Needed: the housing for a greased spherical plain bearing that carries one side of a tilting head.
- Bearing: outer ring 75 mm diameter, 28 wide; ball 35 wide, bore 50; a seal on each side.
- Datum: the bearing's mid-plane. The axle enters from the inner side. Its 70 mm shoulder ends 25.5 mm short of the datum, and its 49.5 mm nose ends 35 mm beyond it.
- The housing stands on a steel foot plate, whose top lies 45 mm below the axis, and may reach 38 mm to either side of the datum.

The load is about 50 kN in any radial direction, while the head tilts slowly through 136 degrees. The two sides of the head will not be perfectly in line. There is grinding dust, and grease must get in from above. We build 120 of these a year.

The foot plate's height settles the outside: a round barrel of 90 mm diameter rests on it and can be welded there. It is turned from S355 hollow bar, 72 mm long, and its bearing seat is finished after welding.

The seat is 74.97 mm, a light press fit, and open toward the axle so that the 70 mm shoulder can enter. It runs 50 mm deep to a shoulder, which puts the bearing exactly in the middle. At 50 kN the seat carries 50,000 / (75 x 28) = 24 MPa.

The ball is wider than its ring, so a 64 mm relief, 6 mm deep, follows the seat. Beyond it the bore closes to 53 mm, which keeps coarse dirt out on that side and still leaves 1.75 mm round the axle's nose. The axle can therefore lean almost 3 degrees before it touches. Grinding dust passes this gap, and the 2.5 mm round the shoulder at the open end; the bearing's own seals keep it out. An M10 hole for a grease nipple meets the ring at mid-width.

CAD program (CadQuery, mm):

```python
"""Block barrel. z runs outward from the end where the axle enters, so the bearing's mid-plane lies at z = 36; x points up, away from the foot plate."""

import cadquery as cq

NIPPLE_D = 10
BOSS_D = 90
BLOCK_L = 72
SWIVEL_D = 75
SWIVEL_W = 28
SWIVEL_GRIP = 0.03
BLOCK_RELIEF_D, BLOCK_RELIEF_L, BLOCK_LIP_D = 64, 6, 53
SWIVEL_SEAT_L = (BLOCK_L + SWIVEL_W) / 2

barrel = (
    cq.Workplane("XY")
    .circle(BOSS_D / 2)
    .circle(BLOCK_LIP_D / 2)
    .extrude(BLOCK_L)
    .cut(cq.Workplane("XY").circle(BLOCK_RELIEF_D / 2).extrude(SWIVEL_SEAT_L + BLOCK_RELIEF_L))
    .cut(cq.Workplane("XY").circle((SWIVEL_D - SWIVEL_GRIP) / 2).extrude(SWIVEL_SEAT_L))  # the bearing stops on this shoulder
    .faces("<Z or >Z")
    .edges()
    .chamfer(1)
    .cut(cq.Workplane("YZ", origin=(0, 0, BLOCK_L / 2)).circle(NIPPLE_D / 2).extrude(BOSS_D / 2))
)

result = barrel
```
